Two of these pins, facing each other, carry a swinging ring in an aluminium carrier. They also set the distance between two gears, by about 0.1 mm either way, before being locked.

Datum: the carrier's outer flat, with depths measured inward. The wall is 6 mm thick. It has a 12 mm recess 2 mm deep and an 8 mm hole, whose axis is 0.4 mm to one side of the pivot axis, square to the line between the gears' centres. A steel cap screws down over it, with its own 12 mm recess, 1 mm deep.

The ring's spherical bearing has a 6 mm bore and a 6 mm wide inner ring, centred at 14 mm, with a 0.2 mm shim on its outer side. If a drive stalls, the bearing puts about 1.2 kN on the pin. The pin must come out again from outside. 10 a year.

The load sits 12 mm inside the head's underside. The shank is a slip fit and may not touch its hole, so at worst it bends under the head: 1,200 × 12 / 50 mm³ = 290 MPa. That suits 42CrMo4. But only 4 mm of the hole supports the shank, too little to keep it square, so the cap clamps the head as well.

The two recesses add up to 3 mm and the head is 3.04 mm thick, so the cap always nips it. Ordinary machining scatters more than 0.04 mm, so the head is turned 0.25 mm over and ground to its own seat and cap.

The 5.98 mm journal is turned 0.4 mm off the 7.98 mm shank's axis, which puts it on the pivot axis at the middle setting. Turning the pin 15° moves the journal 0.4 × sin 15° = 0.1 mm along the gears' line, and only 0.01 mm aside.

A slot across the head turns the pin and shows the line on which the offset lies. An M3 thread in the head takes a screw to pull it out.

The part in build123d (millimetres):

```python
"""Eccentric pin. Its journal is off centre toward -y, and x points outward from the carrier's outer flat. Turned 15 degrees by their slots, the two pins move the front gear 0.1 toward or from the fixed one, and 0.01 aside.
They are set until the mesh just runs free at every tilt of the gears, and then clamped by their caps"""

import math
from build123d import *

PITCH = {2: 0.4, 3: 0.5, 4: 0.7, 5: 0.8, 6: 1}
CORE = {2: 1.6, 3: 2.5, 4: 3.3, 5: 4.2, 6: 5}
PLAY = 0.04  # half of it comes off the journal and the shank, and twice it off the head
BEARING_BORE = 6
BEARING_W = 4
BEARING_INNER_W = 6
PIN_HEAD_D, PIN_HEAD_T, PIN_SUNK, PIN_D, PIN_REACH, PIN_TAP = 12, 3, 2, 8, 12, 6
PIN_NIP = 0.04  # a head stands so much higher than its recess, so that the cap clamps the pin square
THROW, PIN_SLOT = 0.4, (1.6, 0.8)  # of the front ring's eccentric pins
SHIM_T = 0.2
DOWN = (Align.CENTER, Align.CENTER, Align.MAX)
TO_X = Rot(0, 90, 0)


def outline(points, plane=Plane.XY):
    """A closed sketch through points (u, v). A third number reaches the point on an arc of that radius, positive if clockwise."""
    with BuildSketch(plane) as sketch:
        with BuildLine():
            for a, b in zip(points, [*points[1:], points[0]]):
                if len(b) == 3:
                    RadiusArc(a[:2], b[:2], b[2])
                elif math.dist(a[:2], b) > 1e-6:
                    Line(a[:2], b)
        make_face()
    return sketch.sketch


def drilled(d, depth, lead_in=0.0):
    """A hole down from each current location."""
    Cylinder(d / 2, depth, align=DOWN, mode=Mode.SUBTRACT)
    if lead_in:
        Cone(d / 2, d / 2 + lead_in, lead_in, align=DOWN, mode=Mode.SUBTRACT)


def tapped(d, depth):
    """A blind tapped hole, drilled three pitches deeper."""
    drilled(d, depth)
    drilled(CORE[d], depth + 3 * PITCH[d])


JOURNAL_D, PIN_SHANK_D, PIN_HEAD_R = BEARING_BORE - PLAY / 2, PIN_D - PLAY / 2, (PIN_HEAD_D - 2 * PLAY) / 2  # the pin slides in and out while its shim is chosen
BEARING_MIDDLE = -PIN_REACH - BEARING_W / 2
PIN_END, PIN_SHOULDER, PIN_TOP = BEARING_MIDDLE - BEARING_INNER_W / 2, BEARING_MIDDLE + BEARING_INNER_W / 2 + SHIM_T, PIN_HEAD_T - PIN_SUNK + PIN_NIP


def pin_outline(stock=0.0):
    journal, shank = JOURNAL_D / 2 + stock, PIN_SHANK_D / 2 + stock
    return [(PIN_END, journal - 0.4), (PIN_END + 0.4, journal), (PIN_SHOULDER, journal), (PIN_SHOULDER, shank - 0.3), (PIN_SHOULDER + 0.3, shank), (-PIN_SUNK, shank), (-PIN_SUNK, PIN_HEAD_R), (PIN_TOP - 0.3, PIN_HEAD_R), (PIN_TOP, PIN_HEAD_R - 0.3)]


points = pin_outline()
with BuildPart() as pin:
    revolve(outline([(PIN_SHOULDER, 0), *points[3:], (PIN_TOP, 0)]), Axis.X)
    revolve(outline([(x, r - THROW) for x, r in [(PIN_END, 0), *points[:3], (PIN_SHOULDER, 0)]]), Axis((0, -THROW, 0), (1, 0, 0)))
    with Locations(Pos(PIN_TOP, 0, 0) * TO_X):
        tapped(3, PIN_TAP)
        Box(PIN_SLOT[0], PIN_HEAD_D, PIN_SLOT[1], align=DOWN, mode=Mode.SUBTRACT)

result = pin.part
```
